- Mains-side winding of a 65 kHz flyback transformer: 56 turns, 0.6 A rms.
- Datum: the bobbin's axis and mid-length; the axis lies 13 mm above the circuit board.
- It is wound on a 12 mm tube between cheeks 18.8 mm apart and 21.6 mm in diameter.
- Later layers need 2.8 mm of the radius above it. Among them is the 5 V output winding, whose triple-insulated wire keeps it safe from the mains on this one.
- Its ends go to two 1 mm pins, 12.5 mm from mid-length at one end, 3 and 9 mm to one side of the axis. The undersides of cheek and pin bar are 2.8 mm above the board, and the wires pass below them.
- The bobbin reaches the winder with its pins fitted; the joints are soldered.
- One per transformer, 200,000 a year.

I start from the current. Enamelled copper wire of 0.5 mm has 0.196 mm², so 0.6 A gives 3.1 A/mm². Its radius is about the skin depth at 65 kHz, 0.26 mm, so the whole section still works.

Over the enamel the wire measures about 0.55 mm. All 56 turns side by side would take 31 mm, so there are two layers of 28, each 15.4 mm long. I allow a coil 17.6 mm wide and 1.1 mm thick, which ends at radius 7.1. The cheeks reach 10.8, so the later layers have more than their 2.8 mm.

The coil stops 0.6 mm short of each cheek. Both leads run down in that lane, pass under the bar 1.4 mm above the board and go twice round their pins, ready for solder. The coil is wound on a spindle, straight onto the bobbin.

CAD program (OpenSCAD, mm):

```openscad
// Primary winding. Z = 0 is the board's upper face; the bobbin's axis
// runs along Y at height AXIS_Z, with its mid-length at Y = 0.

$fn = 96;

PIN_D = 1;
AXIS_Z = 13;
BOBBIN_TUBE = 12;
BOBBIN_L = 21;
CHEEK = 1.1;
BAR_Z = 2.8;
BOBBIN_PITCH = 6;
PIN_ROWS = 25;
COIL_W = 17.6;

build = 1.1;
width = COIL_W;
d = 0.5;    // lead diameter
side = -1;  // pin row
pins = [for (k = [1, 3]) k * BOBBIN_PITCH / 2];

inner = BOBBIN_TUBE / 2;
outer = inner + build;
mean = (inner + outer) / 2;
lane = side * (COIL_W / 2 + BOBBIN_L / 2 - CHEEK) / 2;
low = BAR_Z / 2;
eps = 0.01;

// Round wire along a flat path with square corners, bent to the given radius.
module bent_wire(d, radius, points) {
    last = len(points) - 1;
    dirs = [for (i = [0:last - 1])
        (points[i + 1] - points[i]) / norm(points[i + 1] - points[i])];
    across = cross(dirs[0], dirs[1]) / norm(cross(dirs[0], dirs[1]));
    sides = $fn / 2;

    // [centre, direction] of each ring
    stations = [
        [points[0], dirs[0]],
        for (i = [1:last - 1], a = [0:360 / $fn:90])
            let (from = dirs[i - 1], to = dirs[i])
            [points[i] + radius * ((sin(a) - 1) * from + (1 - cos(a)) * to),
             cos(a) * from + sin(a) * to],
        [points[last], dirs[last - 1]]
    ];
    rings = len(stations);

    polyhedron(
        points = [for (s = stations, j = [0:sides - 1])
            let (b = 360 * j / sides)
            s[0] + d / 2 * (cos(b) * cross(across, s[1]) + sin(b) * across)],
        faces = [
            [for (j = [0:sides - 1]) j],
            for (k = [0:rings - 2], j = [0:sides - 1])
                let (n = (j + 1) % sides)
                [k * sides + j, (k + 1) * sides + j,
                 (k + 1) * sides + n, k * sides + n],
            [for (j = [sides - 1:-1:0]) (rings - 1) * sides + j]
        ],
        convexity = 4
    );
}

module sleeve(inner, outer, length) {
    translate([0, 0, AXIS_Z])
        rotate([90, 0, 0])
            linear_extrude(length, center = true)
                difference() {
                    circle(outer);
                    circle(inner);
                }
}

module lead(pin) {
    angle = atan2(pin, AXIS_Z - low);
    x = mean * sin(angle);
    z = AXIS_Z - mean * cos(angle);

    difference() {
        union() {
            bent_wire(d, d, [
                [x, side * (width / 2 - 1), z],
                [x, lane, z],
                [pin, lane, low],
                [pin, side * PIN_ROWS / 2, low]
            ]);
            translate([pin, side * PIN_ROWS / 2, low])
                cylinder(r = PIN_D / 2 + d, h = 2 * d, center = true);
        }
        translate([pin, side * PIN_ROWS / 2, low])
            cylinder(r = PIN_D / 2, h = 2 * d + 2 * eps, center = true);
    }
}

union() {
    sleeve(inner, outer, width);
    for (pin = pins)
        lead(pin);
}
```
